Welding current of 350 A flows through a turntable's steel hub and must not enter the reducer that drives it. This part separates the two. Below is the reducer's output, 170 mm across, with a grease plug in its middle. Above is the hub, 180 mm across with a 120 mm bore. Six M8 screws clamp them with 14 kN each, and three 10 mm dowels, which carry the torque, pass through as well; all nine stand on a 148 mm circle, the dowels at 0°, 120° and 240° and the screws at 30° and every 60° from there. In the hub, insulating sleeves with collars keep the screws off the steel, and insulating bushes do so for the dowels. The gap between the steel faces is to be 4 mm. Grease and metal dust are about. Quantity: 400 a year.

The material must insulate and yet not creep under the screws, or the joint would loosen. Soft plastics fail there, so I take phenolic laminate. Six screws press with 84 kN on about 10,700 mm², which is 8 MPa and harmless to it.

The disc is turned from a sawn blank. Its web is 4 mm thick. On the lower side, a recess 170 mm wide and 3 deep fits over the reducer's output, and the 5 mm rim round it also lengthens the path that dust would have to bridge. On the upper side, a 119.8 mm spigot, 3 high, stands in the hub's bore and lengthens the path for dust there from 14 to 17 mm. It doesn't guide the hub, which meets the dowels first: they stand 14 mm out of the web. It has 0.2 mm of play because the dowels do the locating, and two tight fits would fight each other.

A 100 mm hole leaves the grease plug free. Six holes of 9 mm pass the screws. The dowels' holes are 10.5 mm, so that the dowels don't bear on the disc. Friction between the clamped faces still passes torque through it, but even the drive's peak of 1,570 N m, at a mean radius of 73 mm, would shear it with only 2 MPa.

The part in OpenSCAD (millimetres):

```openscad
// Insulating disc.

$fn = 240;

LEAD = 0.5;  // lead-in chamfer
CLEAR_M8 = 9;
OUTPUT_D = 170;  // the reducer's output
OUTPUT_PCD = 148;
OUTPUT_SCREWS = 6;
REGISTER = 3;  // depth of the recess over the reducer's output, and height of the spigot
DISC_WEB = 4;
TABLE_HUB_D = 180;
TABLE_HUB_BORE = 120;
TURN_DOWEL_D = 10;
TURN_DOWELS = 3;
DISC_PLAY = 0.2;  // of the spigot in the hub's bore: the dowels do the locating
DISC_BORE = 100;

DISC_TOP = REGISTER + DISC_WEB;
DISC_LENGTH = DISC_TOP + REGISTER;
eps = 0.01;

module turned_profile() {
    rim = TABLE_HUB_D / 2;
    spigot = (TABLE_HUB_BORE - DISC_PLAY) / 2;
    recess = OUTPUT_D / 2;
    bore = DISC_BORE / 2;

    polygon([
        // outside, from z = 0 upward
        [rim - LEAD, 0],
        [rim, LEAD],
        [rim, DISC_TOP - LEAD],
        [rim - LEAD, DISC_TOP],
        [spigot, DISC_TOP],
        [spigot, DISC_LENGTH - LEAD],
        [spigot - LEAD, DISC_LENGTH],
        // bore, from the top downward
        [bore + LEAD, DISC_LENGTH],
        [bore, DISC_LENGTH - LEAD],
        [bore, REGISTER + LEAD],
        [bore + LEAD, REGISTER],
        [recess, REGISTER],
        [recess, LEAD],
        [recess + LEAD, 0]
    ]);
}

// Through holes on a circle, the first one at the angle start.
module ring(pcd, count, d, start = 0) {
    for (k = [0 : count - 1])
        rotate([0, 0, start + 360 * k / count])
            translate([pcd / 2, 0, 0])
                cylinder(d = d, h = DISC_TOP + eps);
}

difference() {
    rotate_extrude() turned_profile();

    // hub screws, half a step off the x axis
    ring(OUTPUT_PCD, OUTPUT_SCREWS, CLEAR_M8, start = 180 / OUTPUT_SCREWS);

    // ways for the dowels
    ring(OUTPUT_PCD, TURN_DOWELS, TURN_DOWEL_D + 0.5);
}
```
